When a robot backs into its dock, a sprung contact presses on a metal face and charges the battery. Design the upper of the robot's two faces, for 1,500 robots a year.

- Current: 10 A at up to 58.8 V.
- The dock's contact meets it at mid-height. Robots arrive up to 5 mm high or low and up to 25 mm to either side.
- It lies on a flat nylon block, inside a cover window 76 mm wide and 33 mm high. The block's moulded rib takes the top of that window, so keep within 26 mm of height.
- The block has clearance holes for M3 screws, 42 mm apart, and a larger hole midway for the cable's M4 terminal.
- Nothing may stand out of the front, where the contact slides.
- The current must not pass through a joint that clamps plastic.

A plain copper bar, 72 × 22 × 3 mm, meets all of this. Its height gives 11 mm above and below the middle for a 5 mm error, and its width leaves 2 mm on each side of the window. It is laser-cut and left bare, as the contact needs clean metal.

Ten amperes need little section: across the middle hole 18 × 3 mm remain, or 0.19 A/mm². The thickness serves the fastenings. The M3 countersinks are about 1.7 mm deep and still leave metal under the heads, which lie flush with the front.

A 4 mm hole in the middle takes an M4 stud clinched flush into the copper. The cable is clamped on that stud, metal to metal, while the two M3 screws only hold the strip to the nylon. If the plastic creeps, the electrical joint stays tight. Corners are rounded to 2 mm.

The part in OpenSCAD (millimetres):

```openscad
// Upper strip.

$fn = 96;

CLEAR_3 = 3.4;
STRIP_T = 3;
UPPER_STRIP = [72, 22];
STRIP_SCREW_X = 21;
SIDES = [-1, 1];
eps = 0.01;

// Through holes for ISO 10642 heads.
module countersunk(d, clear) {
    head_r = 1.12 * d;
    translate([0, 0, -STRIP_T - eps])
        cylinder(h = STRIP_T + 2 * eps, d = clear);
    // 90 degree countersink
    translate([0, 0, -head_r])
        cylinder(h = head_r + eps, r1 = 0, r2 = head_r + eps);
}

module contact_strip(width, height) {
    difference() {
        linear_extrude(STRIP_T)
            offset(r = 2)
                square([width - 2 * 2, height - 2 * 2], center = true);
        for (side = SIDES)
            translate([side * STRIP_SCREW_X, 0, STRIP_T])
                countersunk(3, CLEAR_3);
        // for a flush clinch stud
        translate([0, 0, -eps])
            cylinder(h = STRIP_T + 2 * eps, d = 4);
    }
}

contact_strip(UPPER_STRIP[0], UPPER_STRIP[1]);
```
